We use stock castors whose top plate is 128 mm above the floor, but the cabinet's underside is at 150. Bridge that gap, one part per castor, 8,000 a year.

The castor plate measures 85 across the cabinet and 100 front to back, with four M8 bolts at 60 x 80. The bolts go on up, through the cabinet's 0.8 sheet, into a tapped bar. Four tubes, 14 outside and 19 long, stand round the bolts on your part and take their clamping force; they are welded to it. Each castor's centre is 59 behind the cabinet's front edge (or ahead of the rear edge) and 57.5 in from its side, and nothing may stick out beyond either.

Worst load is 2,000 N straight up, with side knocks at door sills. Floors get mopped.

A channel with its open side up fills the gap with one bent piece. It is S235, 3 thick, laser cut and folded twice, then zinc plated after welding against mop water.

The web lies on the castor plate, and the two flanges rise 22 overall to meet the cabinet. That leaves 19 inside, the length of the tubes, so flanges and tubes touch the sheet together. The flanges also steady the castor sideways: they stand 106 apart outside, against 60 between the bolts.

The channel is 118 long, twice the 59 to the cabinet's edge, so it ends flush there. At 106 wide it stays 4.5 inside the cabinet's side. The bolt holes are 9, which gives M8 some play. In plain compression the load is nothing: 2,000 N over two flanges of 118 x 3 is under 3 MPa.

The model, in build123d:

```python
"""Castor channel, drawn upside down: the web's face on the castor plate is z = 0, and the flanges point to -z. The origin is the castor's centre, and x runs across the cabinet."""

from build123d import *

Z_BASE = 150
CASTOR_IN = 59
CASTOR_H = 128
CASTOR_BOLTS = (60, 80)
CHANNEL_T = 3
POST_L = Z_BASE - CASTOR_H - CHANNEL_T
HIGH = (Align.CENTER, Align.CENTER, Align.MAX)


def fold(plane, section, length, t, r):
    """Sheet folded along a middle line with inside radius r, reaching equally to both sides of the plane."""
    with BuildPart() as p:
        with BuildSketch(plane):
            with BuildLine():
                FilletPolyline(*section, radius=r + t / 2)
            trace(line_width=t)
        extrude(amount=length / 2, both=True)
    return p.part


def panel(w, h, t, right=0, top=0, left=0, bottom=0, r=None):
    """A folded panel by its outside sizes. A flange is a depth, or (depth, lip turned inward, set-back of its ends)."""
    flanges, radii = [f if isinstance(f, tuple) else (f, 0, 0) for f in (right, top, left, bottom)], (r or t, t) * 2
    edge = [(w, h)[k % 2] / 2 - (radii[k] + t if f[0] else 0) for k, f in enumerate(flanges)]
    with BuildPart() as p:
        with Locations(((edge[0] - edge[2]) / 2, (edge[1] - edge[3]) / 2)):
            Box(edge[0] + edge[2], edge[1] + edge[3], t, align=HIGH)
        for k, (depth, lip, back) in enumerate(flanges):
            if depth:
                out = edge[k] + radii[k] + t / 2
                leg = [(out, t / 2 - depth), (out + t / 2 - lip, t / 2 - depth)] if lip else [(out, -depth)]
                a, b = (edge[j] - (back or t * bool(flanges[j][0])) for j in (k - 1, (k + 1) % 4))  # corner reliefs
                add(Rot(0, 0, 90 * k) * fold(Plane.XZ.offset((a - b) / 2), [(edge[k] - 1, -t / 2), (out, -t / 2), *leg], a + b, t, radii[k]))
    return p.part


with BuildPart() as p:
    add(panel(106, 2 * CASTOR_IN, CHANNEL_T, right=POST_L + CHANNEL_T, left=POST_L + CHANNEL_T))
    with GridLocations(*CASTOR_BOLTS, 2, 2):
        Hole(4.5)

result = p.part
```
